This is the body of a two-catch mouse trap. It leads animals up to 45 mm across to bait and carries the wire parts. Measure from the front, the top and the mid-plane.

Two U-shaped nooses of 2 mm wire, 54 mm wide, are centred 34 mm either side. They enter from below. Their bottoms slide from 65 to 13 mm below the top, 16 mm behind the front at first and 13 mm at the end, where they lean 22° and must be stopped against 0.5 J. Above each station's centre a hook 3.1 mm wide rocks on a 2 mm rod, 134 mm long, 62 mm behind the front and flush except at the hooks. The hooks reach 80 mm back. Spring legs of 2 mm wire go 19 mm deep, 92 mm behind the front and 27.5 mm either side of each station's centre. Staples hold the rod at 0 and ±64 mm.

Limits are 120 × 170 mm and 430 g; 30,000 a year, for damp sheds.

The mass limit points to pine: about 674 cm³ at 0.5 g/cm³ is 337 g, where beech would weigh about 470 g. I crosscut 150 mm lengths from planed 100 × 70 mm stock, so the grain spans the bores.

Two flat-bottomed 50 mm bores, 85 mm deep, clear the animals and the hooks and leave a 15 mm rear wall for the spring legs. Their pilots are 1.8 mm, to grip 2 mm wire.

The nooses need a way in from below but none out at the top. Each gets a 12 × 62 mm pocket, 58.2 mm deep, whose ceiling is the stop. Only 8 mm holes pass the legs: leaning 22° through 11.8 mm of wood, a leg takes up 7 mm. A slot 2 mm deep joins the holes, leaving 9.8 mm of roof.

The hooks get through slots of 4 × 18 mm, and the rod a seat 2 mm wide and deep. All slots have round ends, as the cutter leaves them.

The model, in CadQuery:

```python
"""Block. The origin is on the underside, at half depth in the mid-plane: the front, with the entrances, is at x = 50 and the top at z = 70."""

import cadquery as cq

DEPTH, HEIGHT, EDGE_R = 100, 70, 0.5
LENGTH = 150  # two bores and their walls
STATIONS = (-34, 34)
BORE_D, BORE_Z = 50, 32
BORE_DEPTH = 85
SLOT_X, SLOT_W = 34.5, 8
SLOT_DEPTH = 2  # under it the roof stays whole, but for a hole for each leg of the nooses
POCKET_X, POCKET_W, POCKET_L, POCKET_DEPTH = 35, 12, 62, 58.2  # each noose runs in its own, and stops at its ceiling
PIVOT_X, HOOK_SLOT_L = -12, 18
HOOK_SLOT_W = 4
SEAT_DEPTH = 2  # a milled seat where the stapler would dent the pivot rod into the wood
ANCHOR_D, ANCHOR_DEPTH = 1.8, 19.5  # pilots 0.2 tight, into which the spring's legs are driven like nails
COIL_X = -33
COIL_R = 9
LEG_Y = 27.5
ANCHORS = [(COIL_X - COIL_R, y + side * LEG_Y) for y in STATIONS for side in (-1, 1)]
NOOSE_D = 2
NOOSE_Y = (BORE_D + NOOSE_D) / 2
LEG_HOLES = [(SLOT_X, y + side * NOOSE_Y) for y in STATIONS for side in (-1, 1)]
SLOT_RUN = STATIONS[1] - STATIONS[0] + 2 * NOOSE_Y
ROD_D = 2
ROD_L = 134

top = cq.Workplane("XY", origin=(0, 0, HEIGHT))
block = (
    cq.Workplane("XY")
    .box(DEPTH, LENGTH, HEIGHT, centered=(True, True, False))
    .edges("|Y")
    .fillet(EDGE_R)
    # tunnels
    .copyWorkplane(cq.Workplane("YZ", origin=(DEPTH / 2, 0, 0)))
    .pushPoints([(y, BORE_Z) for y in STATIONS])
    .circle(BORE_D / 2)
    .cutBlind(-BORE_DEPTH)
    # noose slot
    .copyWorkplane(top)
    .pushPoints([(SLOT_X, 0)])
    .slot2D(SLOT_RUN + SLOT_W, SLOT_W, 90)
    .cutBlind(-SLOT_DEPTH)
    # noose pockets, open below to take the nooses in
    .copyWorkplane(cq.Workplane("XY"))
    .pushPoints([(POCKET_X, y) for y in STATIONS])
    .slot2D(POCKET_L, POCKET_W, 90)
    .cutBlind(POCKET_DEPTH)
    .copyWorkplane(top)
    .pushPoints(LEG_HOLES)
    .hole(SLOT_W, HEIGHT - POCKET_DEPTH)
    # hook slots
    .copyWorkplane(top)
    .pushPoints([(PIVOT_X, y) for y in STATIONS])
    .slot2D(HOOK_SLOT_L, HOOK_SLOT_W)
    .cutBlind(BORE_Z - HEIGHT)
    # seat of the pivot rod
    .copyWorkplane(top)
    .pushPoints([(PIVOT_X, 0)])
    .slot2D(ROD_L + ROD_D, ROD_D, 90)
    .cutBlind(-SEAT_DEPTH)
    .copyWorkplane(top)
    .pushPoints(ANCHORS)
    .hole(ANCHOR_D, ANCHOR_DEPTH)
)

result = block
```
